If a robot's base joint overruns, this part must stop the turning column once, absorbing about 125 J from either direction with no more than 10 kN, and then be replaced cheaply. From its seat on the underside of the base's deck, a pocket 23 mm long radially and 12.4 wide, centred 81 mm from the joint's axis, leads up 30 mm to the deck's top; a hardened 12 mm pin on the same 81 mm radius sweeps past from 57 to 67 mm, where the column's floor is. An M4 thread opens downward in the seat, 16 mm toward the axis, a gear of 71 mm radius stands beside the part above the deck, and 600 are fitted a year.

A rigid stop would hand the whole shock to the gear, so this one is meant to bend. Soft S235 plate suits that: it yields early and stretches far. Laser cutting gives the L shape in one pass, with no tooling. Rolled plate can be half a millimetre over its 12 mm, though, and the pocket leaves only 0.4, so a blade that measures over 12.1 mm is milled down to 12.

The blade is 12 mm thick in the direction of the blow and 15 mm wide. Its plastic modulus is 15 × 12²/4 = 540 mm³. At about 400 MPa, with the pin 31.5 mm above the deck, it gives way at 540 × 400/31.5 = 6.9 kN, under the limit. Absorbing 125 J then takes 18 mm of travel, which a crash test should confirm.

It stands 66 mm above its seat, 1 mm below the column, so the pin overlaps it by 9 mm. Its inner edge clears the gear by 2.5 mm. The pocket carries the bending, and a 6 mm foot with one M4 screw only keeps the blade from dropping out. It goes in from below, but one that is bent far has to be cut or straightened above the deck before it comes out. The base's wall and the column shut that space in, so the column must first be unscrewed from the base and lifted off. The blade itself is cheap, but that work is not, so as drawn the need for a cheap replacement is missed. The base's wall must get a window beside the blade, about 60 mm wide and 25 mm high from the deck up, with a screwed cover. Through it the blade can be sawn off level with the deck and its top taken out, with the column in place, and the rest is driven out downward.

The part in CadQuery (millimetres):

```python
"""Stop block. A blade that goes up through the deck from below. The column's pin meets it from either side, and bends it over.

It is drawn on its side: x runs toward the joint's axis, y up from the seat, and z through the thickness.
"""

import cadquery as cq

CLEAR = {2: 2.4, 2.5: 2.9, 3: 3.4, 4: 4.5, 5: 5.5, 6: 6.6, 10: 11}
BASE_TOP = 203
DECK_UNDER = 156
DECK_THICK = 11
BLADE_THICK = 12
BLADE_WIDTH = 15
BLADE_FOOT = (13.5, 6)
BLADE_SCREW = 16
BLADE_SOCKET = 30
BLADE_SEAT = DECK_UNDER + DECK_THICK - BLADE_SOCKET

BLADE_HEIGHT, BLADE_TOE = BASE_TOP - BLADE_SEAT, BLADE_WIDTH / 2 + BLADE_FOOT[0]
BLADE = [(-BLADE_WIDTH / 2, -BLADE_FOOT[1]), (BLADE_TOE, -BLADE_FOOT[1]), (BLADE_TOE, 0), (BLADE_WIDTH / 2, 0),
         (BLADE_WIDTH / 2, BLADE_HEIGHT), (-BLADE_WIDTH / 2, BLADE_HEIGHT)]

blade = (
    cq.Workplane("XY")
    .polyline(BLADE).close()
    .extrude(BLADE_THICK)
    .edges("|Z and (<X or >Y)").fillet(2)
    .edges("|Z and >X and <Y").fillet(1)
    .copyWorkplane(cq.Workplane("XZ", origin=(BLADE_SCREW, -BLADE_FOOT[1], BLADE_THICK / 2)))
    .hole(CLEAR[4], BLADE_FOOT[1])
)

result = blade
```
